A cloth sleeve covers the lower arm of a robot in a coating shop. It needs a flat back, on the side that faces the turret, to close it and hold it to the arm.

Measure from the shoulder axis along the arm's centre line (x), y across, in mm. The arm's inner face is flat, with M5 threads at x = 190, 325 and 440, y = ±50, and two open core windows, 90 × 56, at x = 250 and 400. The sleeve's edges meet that plane about 6 mm or less outside these lines: y = −91 and 107 at x = 175, −86 and 100 at 200, −82 and 93 at 260, −82 and 87 at 360, −84 and 84 at 455, where the sleeve ends. A stop lug stands on the arm up to x = 150. The turret's cloth cover comes within 10 mm of the arm's face.

Overspray and drips; constant swinging. 400 a year.

In places less than 10 mm separates the arm from the turret's cover, so the back has to lie flat and stay there while the arm swings. One layer of coated cloth, 1 mm thick, does this and sheds overspray. It is cut flat, with no folds or darts.

The outline follows the sleeve's edge with 8 mm added on both sides. The sleeve wanders by up to 6 mm, so its edge always lands on cloth and can be sewn down. The panel runs from x = 175, clear of the stop lug, to 455, where the sleeve ends, and it closes both core windows on the way.

Six 5.5 mm holes match the arm's threads. Low button-head screws hold the cloth there, 2.75 mm high, which stays short of the turret's cover. Three pairs along 250 mm keep the middle of the panel close to the arm.

The part in FreeCAD (millimetres):

```python
"""Jacket panel."""

import FreeCAD as App
import Part
from FreeCAD import Vector

Z = Vector(0, 0, 1)
CLEAR = {3: 3.4, 4: 4.5, 5: 5.5, 6: 6.6, 8: 9, 10: 11, 12: 13.5, 16: 18}
ARM_IN = 147
PANEL_SPOTS = [(x, y, ARM_IN) for x in (190, 325, 440) for y in (-50, 50)]
CLOTH = 1
SLEEVE_ROWS = [(-118, -70, 70, 250), (-90, -94, 94, 255), (-50, -120, 120, 262), (-10, -130, 134, 266), (40, -122, 140, 268), (140, -98, 116, 270), (200, -86, 100, 268), (260, -82, 93, 266), (360, -82, 87, 264), (455, -84, 84, 262)]  # x, y0, y1, top
PANEL_START = 175
HEM = 8


def sleeve_row(x):
    for a, b in zip(SLEEVE_ROWS, SLEEVE_ROWS[1:]):
        if x <= b[0]:
            return [u + (v - u) * (x - a[0]) / (b[0] - a[0]) for u, v in zip(a[1:], b[1:])]


def panel_outline():
    """The flat inner side of the sleeve."""
    xs = (PANEL_START, 200, 260, 360, SLEEVE_ROWS[-1][0])
    points = [Vector(x, sleeve_row(x)[0] - HEM, 0) for x in xs]
    points += [Vector(x, sleeve_row(x)[1] + HEM, 0) for x in xs[::-1]]
    return Part.Face(Part.makePolygon(points + points[:1]))


panel = panel_outline().extrude(Z * CLOTH)
holes = [Part.makeCylinder(CLEAR[5] / 2, CLOTH + 2, Vector(x, y, -1)) for x, y, _ in PANEL_SPOTS]
panel = panel.cut(holes)

result = panel
Part.show(result)
```
